Two of these hold up a bench-top filtration unit, one at each end. Each is clamped on an M24 stud between a 32 mm hexagon shoulder and an 11 mm nut; the stud is 17.5 mm long, has two vertical flats 21 mm apart, and its axis must lie 32 mm above the bench. The full unit weighs 63 N, with its centre of mass up to 180 mm above the bench and 6 mm behind the stud's axis. It has to stand on a 10° slope with margin for handling, and front to back there is room for 200 mm. The foot is wiped with water and ethanol and sterilised at up to 180 °C. Yearly need: 1,600.

A flat plate standing on edge is enough, so this is one laser profile in 5 mm 304, tumbled and polished. It needs no bend and no weld.

Length comes from tipping. At 130 mm with 5 mm corner radii, the flat edge reaches 60 mm from the stud. Less the 6 mm offset, the unit tips at atan(54/180), about 17°. A 90 mm plate would reach only 10.7°.

The height is 64 mm with the hole in the middle, which puts the axis at 32 mm. The plate is then symmetrical and fits either way up and at either end.

The hole is a 24.3 mm circle cut off by two flats 21.3 mm apart. That leaves 0.3 mm of play on the stud, enough to level the unit before the nut is tightened. With 5 mm of plate and 11 mm of nut, 1.5 mm of stud is left over.

The model, in FreeCAD:

```python
"""Foot, drawn lying flat: the origin is on the stud's axis, at the face against the shoulder.

In use x stands upright, with the bench at x = -32 or 32, and z runs outward along the stud.
"""

import math

import FreeCAD as App
import Part
from FreeCAD import Vector

AXIS_Z = 32
FOOT_L, FOOT_T, FOOT_R = 130, 5, 5
STUD_D = 24
STUD_AF, FOOT_PLAY = 21, 0.3  # two flats key the stud in the foot

foot = Part.makeBox(2 * AXIS_Z, FOOT_L, FOOT_T, Vector(-AXIS_Z, -FOOT_L / 2, 0))
corners = [e for e in foot.Edges if e.BoundBox.ZLength > FOOT_T / 2]
foot = foot.makeFillet(FOOT_R, corners)

r = (STUD_D + FOOT_PLAY) / 2
y = (STUD_AF + FOOT_PLAY) / 2
x = math.sqrt(r**2 - y**2)
hole = Part.Wire([
    Part.LineSegment(Vector(-x, -y, 0), Vector(x, -y, 0)).toShape(),
    Part.Arc(Vector(x, -y, 0), Vector(r, 0, 0), Vector(x, y, 0)).toShape(),
    Part.LineSegment(Vector(x, y, 0), Vector(-x, y, 0)).toShape(),
    Part.Arc(Vector(-x, y, 0), Vector(-r, 0, 0), Vector(-x, -y, 0)).toShape(),
])
foot = foot.cut(Part.Face(hole).extrude(Vector(0, 0, FOOT_T)))

result = foot
Part.show(result)
```
